The head beam is the level crosspiece that the knife head of a doner slicer hangs on. Take the knife's centre plane as zero, right as positive.

On the left it meets a 40 × 50 mm tube that comes forward at 45°; the two centre lines cross at −152 mm. On the right, at +122 mm, a plate is welded across its end and holds one end of a swinging gauge. Two lugs for the knife head are welded to its front face near ±40 mm. A splash shield hangs on two M3 shoulder screws on the top face, at ±90 mm. The knife motor's lead leaves at the front at zero, 7 mm above centre, through a 16 mm snap-in bush.

Slices fall behind the beam. The gauge comes to 60 mm behind its centre line, and at least 35 mm must stay open between them.

Loads in a jam: 600 N upward at the knife edge, 78 mm behind the centre line, and 300 N toward the front at the right end. Quantity: 150 a year.

The knife edge lies 78 mm off the beam's centre line, so 600 N twists it by 47 N m as well as bending it. A closed tube takes that easily: in a 40 × 50 × 2 mm section the shear is 47,000/(2 × 1,824 × 2) = 6.4 MPa. Bending at the left joint adds 600 × 152/4,986 = 18 MPa, and the gauge's push 300 × 274/4,391 = 19 MPa.

The depth of 40 mm leaves 40 mm open for the slices. The section also equals the tube it joins, so both ends can be cut at 22.5° and meet in a clean mitre, with the lead running through inside.

It is sawn from 304 tube. The front face gets a 16 mm hole for the bush. The top face gets two M3 threads straight in the 2 mm wall, which is enough for a light shield that is lifted off, not unscrewed, for washing.

The model, in build123d:

```python
"""Head beam. It runs to the right along z from the point where the centre lines cross, with x to the rear and y up; the knife's centre plane is at z = 151.7."""

from math import cos, pi, radians, sin, tan
from build123d import *

Y = Vector(0, 1, 0)
SIDES = (-1, 1)
ARM_D = 40
ARM_H = 50
ARM_TOP = 1615
ARM_WALL = 2
ARM_Z = ARM_TOP - ARM_H / 2
BEAM_FRONT = -465
BEAM_X = (-160, 122)
BEAM_CABLE_Z = 1597
SHIELD_PEGS = [(s * 90, BEAM_FRONT + ARM_D / 2) for s in SIDES]


def level(z):
    return Plane.XY.offset(z)


def side(x):
    """The plane at x; sketches on it are (y, z), and it faces +x."""
    return Plane.YZ.offset(x)


def front(y):
    """The plane at y; sketches on it are (x, z), and it faces -y."""
    return Plane.XZ.offset(-y)


def outline(points):
    """A face through corners (x, y), or (x, y, radius) where they are round."""
    corners, edges, ends = [Vector(p[0], p[1]) for p in map(tuple, points)], [], []
    for k, corner in enumerate(corners):
        radius = points[k][2] if isinstance(points[k], tuple) and len(points[k]) > 2 else 0
        back, on = (corners[k - 1] - corner).normalized(), (corners[(k + 1) % len(corners)] - corner).normalized()
        half = radians(back.get_angle(on)) / 2
        ends.append((corner + back * radius / tan(half), corner + on * radius / tan(half)))
        if radius:
            edges.append(Edge.make_three_point_arc(ends[-1][0], corner + (back + on).normalized() * radius * (1 / sin(half) - 1), ends[-1][1]))
    edges += [Edge.make_line(a[1], b[0]) for a, b in zip(ends, ends[1:] + ends[:1]) if (a[1] - b[0]).length > 1e-6]
    return Face(Wire(edges))


def oblong(x, y, radius=0):
    return [(x[0], y[0], radius), (x[1], y[0], radius), (x[1], y[1], radius), (x[0], y[1], radius)]


def plate(plane, points, t, mode=Mode.ADD):
    """Extrudes an outline by t from the plane."""
    extrude(plane * outline(points), t, dir=plane.z_dir, mode=mode)


def window(plane, points, t):
    plate(plane, points, t, Mode.SUBTRACT)


def bosses(plane, spots, d, height, mode=Mode.ADD):
    add([Solid.make_cylinder(d / 2, height, Plane(plane.from_local_coords(tuple(s)[:2]), plane.x_dir, plane.z_dir)) for s in spots], mode=mode)


def holes(plane, spots, d, depth):
    bosses(plane, spots, d, depth, Mode.SUBTRACT)


def tube(w, h, wall, z):
    """Rectangular tube along z."""
    plate(level(z[0]), oblong((-w / 2, w / 2), (-h / 2, h / 2), wall), z[1] - z[0])
    window(level(z[0]), oblong((wall - w / 2, w / 2 - wall), (wall - h / 2, h / 2 - wall)), z[1] - z[0])


def mitre(z, angle, keep):
    """A saw cut through the axis at z, which rises toward +x by angle."""
    split(bisect_by=Plane((0, 0, z), Y, (-sin(radians(angle)), 0, cos(radians(angle)))), keep=keep)


JOG_END = Vector(BEAM_X[0] + ARM_D / 2 * tan(pi / 8), BEAM_FRONT + ARM_D / 2, ARM_Z)

with BuildPart() as part:
    tube(ARM_D, ARM_H, ARM_WALL, (-30, BEAM_X[1] - JOG_END.X))
    mitre(0, 22.5, Keep.TOP)
    holes(side(-ARM_D / 2), [(BEAM_CABLE_Z - ARM_Z, -JOG_END.X)], 16, ARM_WALL)
    holes(front(ARM_H / 2), [(0, x - JOG_END.X) for x, _ in SHIELD_PEGS], 3, ARM_WALL)

result = part.part
```
